Between a generator's engine and its radiator, the cooling fan can be reached from the side. This guard closes one side of that gap.

Lengths (x) are from the set's mid-length, heights from the ground, widths from its centreline.

- Radiator side: flat, 212 wide, with M8 threads at x 320, heights 290 and 520; it spans heights 240 to 678
- Radiator front: side posts from x 305, 394 apart; bottom rail from x 315, heights 240 to 250
- Radiator stay: 3 thick on the same side, from x 335, up to height 480
- Fan: 360 mm in diameter on an axis at height 460, blades from x 337
- Flywheel case: radius 165 on the same axis, x 215 to 270
- Sump: 140 to each side, x 215 to 305, heights 200 to 310
- Engine parts move 10 mm in every direction; the radiator doesn't
- Openings and distances to ISO 13857
- Cooling air must pass
- Hot, oily air; removable; 400 a year

The guard is fixed to the radiator, which stands still, and reaches round toward the engine. It is 1.5 mm DC01, laser cut, folded twice and powder coated. A side plate carries two 9 mm bolt holes. One flange turns in across the gap at x 245, 100 mm deep, and a second closes the bottom up to the sump.

The cut-outs follow the engine with its 10 mm of movement: a 175 mm radius round the flywheel case, and a step round the sump.

Air passes through slots 8 mm wide. ISO 13857 asks 20 mm behind such a slot, and the blades are at least 40 mm away.

Alone, the guard falls short in two places. Where flywheel case and sump meet, the room for movement leaves a corner of about 19 mm, some 90 mm from the blades. The standard asks 120 mm. Below, a slot of 10 to 13 mm stays open between sump and radiator, as near as 45 mm to the blades, where 80 mm or more is asked. Closing them fully in the guard would let the engine strike, so the radiator's designer is asked for a slotted plate between sump and blades: 1.5 mm sheet with its face at x 317, 390 mm wide, from the bottom rail up to height 415, with slots 6 mm wide. Its top and side edges are folded 12 mm toward the engine, as a flat sheet held only at its foot would be too limp so near the blades. It is set in place before the radiator slides on, and then bolted to the rail. The blades are 20 mm behind it, where such slots ask 10 mm, and the way from the corner over its top is √(60² + 86²) + 32 = 137 mm, or 127 mm when the blades come 10 mm nearer. At the engine's full movement it stays 2 mm from the sump, 8 mm from the blades and 5 mm from the fan's shaft. The guard's lower flange ends at x 302, 3 mm short of the plate's folded edges. The set mustn't run without this plate.

The part in FreeCAD (millimetres):

```python
"""Far fan guard: x is the set's x and y the height; z runs inward from the outer face, which lies 213.5 from the centreline."""

import math

import FreeCAD as App
import Part
from FreeCAD import Vector

SHEET = 1.5
M8_CLEAR = 9
CORNER = 5
AXIS_Z = 460
SHAKE = 10  # room that engine and alternator need to move on their mounts
RADIATOR_W = 424
FAN_GUARD_X, FAN_GUARD_Z, FAN_BOLT_X, FAN_BOLT_Z = (245, 333), (250, 676), 320, (290, 520)
FAN_SLOT, FAN_SLOT_PITCH = (8, 36), (16, 46)
FAN_RETURN, FLYWHEEL_CASE_R, SUMP, SUMP_Z = 100, 165, (90, 280, 110), 200  # the guards close in on the engine, with room for it to shake


def flange(a, b, t, height):
    """A flange folded up from the edge a-b of a plate that lies to its left."""
    a, b = Vector(a[0], a[1], 0), Vector(b[0], b[1], 0)
    along = (b - a).normalize()
    out = Vector(along.y, -along.x, 0)

    def at(u, v):
        return b + out * u + Vector(0, 0, v)

    def bend(r):
        return at(r * math.sqrt(0.5), 2 * t - r * math.sqrt(0.5))

    profile = Part.Wire([
        Part.makeLine(at(-t, 0), at(0, 0)),
        Part.Arc(at(0, 0), bend(2 * t), at(2 * t, 2 * t)).toShape(),
        Part.makeLine(at(2 * t, 2 * t), at(2 * t, height)),
        Part.makeLine(at(2 * t, height), at(t, height)),
        Part.makeLine(at(t, height), at(t, 2 * t)),
        Part.Arc(at(t, 2 * t), bend(t), at(0, t)).toShape(),
        Part.makeLine(at(0, t), at(-t, t)),
        Part.makeLine(at(-t, t), at(-t, 0)),
    ])
    return Part.Face(profile).extrude(a - b)


(start, end), (low, top) = FAN_GUARD_X, FAN_GUARD_Z
x, y, axis = start + 2 * SHEET, low + 2 * SHEET, RADIATOR_W / 2 + SHEET
beside_sump, over_sump, opening = axis - SUMP[1] / 2 - SHAKE, SUMP_Z + SUMP[2] + SHAKE, FLYWHEEL_CASE_R + SHAKE
slots = [
    ((low + top) / 2 + j * FAN_SLOT_PITCH[1], FAN_RETURN / 2 + i * FAN_SLOT_PITCH[0])
    for i in range(-2, 3)
    for j in range(-4, 5)
]
slots = [
    (v, w)
    for v, w in slots
    if math.hypot(v - AXIS_Z, w - axis) > opening + 22 and (v > AXIS_Z or w < beside_sump - FAN_SLOT[0])
]

side = Part.makeBox(end - x, top - y, SHEET, Vector(x, y, 0))
corners = [e for e in side.Edges if e.CenterOfMass.x > end - 0.01 and abs(e.Length - SHEET) < 0.01]
side = side.makeFillet(CORNER, corners)
side_slots = [
    Part.makeBox(
        FAN_SLOT[0],
        FAN_SLOT[1],
        SHEET,
        Vector(
            (start + end) / 2 - 12 + i * FAN_SLOT_PITCH[0] - FAN_SLOT[0] / 2,
            (low + top) / 2 + (j - 3.5) * FAN_SLOT_PITCH[1] - FAN_SLOT[1] / 2,
            0,
        ),
    )
    for i in range(-1, 2)
    for j in range(8)
]
bolt_holes = [Part.makeCylinder(M8_CLEAR / 2, SHEET, Vector(FAN_BOLT_X, z, 0)) for z in FAN_BOLT_Z]

engine_opening = Part.makeCylinder(opening, 4 * SHEET, Vector(start - 2 * SHEET, AXIS_Z, axis), Vector(1, 0, 0))
sump_opening = Part.makeBox(
    4 * SHEET, SUMP[2], FAN_RETURN, Vector(start - 2 * SHEET, over_sump - SUMP[2], beside_sump)
)
return_slots = [
    Part.makeBox(
        4 * SHEET,
        FAN_SLOT[1],
        FAN_SLOT[0],
        Vector(start - 2 * SHEET, v - FAN_SLOT[1] / 2, w - FAN_SLOT[0] / 2),
    )
    for v, w in slots
]

result = (
    side.cut(side_slots + bolt_holes)
    .fuse(flange((x, top), (x, y + 2 * SHEET), SHEET, FAN_RETURN))
    .fuse(flange((x + 2 * SHEET, y), (FAN_BOLT_X - 18, y), SHEET, beside_sump))
    .cut(engine_opening)
    .cut(sump_opening)
    .cut(return_slots)
    .removeSplitter()
)
Part.show(result)
```
